One screw design serves four small linear drives in a fibre splicer, so 12,000 are needed a year. Each turns in a fixed nut, moves along as it turns, and pushes a spring-loaded part with one end.

Measured along the axis from the nut's face, z = 0:

- Bronze nut, M3 × 0.5, from z = 0 to 4
- In two of the drives, the end at z = 0 pushes a slide by 4 mm, to z = -4, against 2.2 N
- In the other two, the opposite end pushes an aluminium stand whose face is at z = 15, ±0.25 mm, with up to 30 N
- A plastic gear, 3 mm wide with a 2.94 mm bore, is pressed on and must not slip at 10 N·mm
- Its mating pinion spans z = 6 to 13.5, and the gear must stay within it at all times

At least 3 mm of full thread should stay in the nut throughout.

Turned from 303 stainless steel, which cuts freely and resists rust, the screw has a working end at each side.

The thread is 8.1 mm long: 4 mm for the nut, 4 mm for the travel and 0.1 mm to spare. A relief of 2.3 mm diameter, below the thread's root, gives the threading tool somewhere to run out.

A 4.5 mm collar follows from z = 9 to 10. The gear is pressed up to it on a knurled 3 mm seat that ends at z = 13. After a 4 mm feed the gear lies between 6 and 9, still on the pinion, and the collar is 1 mm clear of the nut.

The far end tapers to a 1.2 mm flat at z = 15. A small flat keeps the push close to the axis, and at 30 N it bears with about 27 MPa. The thread end is chamfered, which still leaves 3.3 mm of full thread in the nut.

The part in OpenSCAD (millimetres):

```openscad
// Lead screw. M3 x 0.5 with a knurled seat for the wheel. Its nose pushes a stand, its other end a stage; thread and ends are greased.

$fn = 96;

THREAD_END = 8.1;
COLLAR_Z = 9;
WHEEL_Z = 10;
WHEEL_T = 3;
SCREW_L = 15;

// A body of revolution about z from [radius, z].
module turned(profile) {
    rotate_extrude()
        polygon(profile);
}

LEAD_SCREW = [
    [0, 0],
    [1.1, 0],
    [1.5, 0.4],
    [1.5, THREAD_END],
    [1.15, THREAD_END],
    [1.15, COLLAR_Z],
    [2.25, COLLAR_Z],
    [2.25, WHEEL_Z],
    [1.5, WHEEL_Z],
    [1.5, WHEEL_Z + WHEEL_T],
    [0.6, SCREW_L],
    [0, SCREW_L]
];

turned(LEAD_SCREW);
```
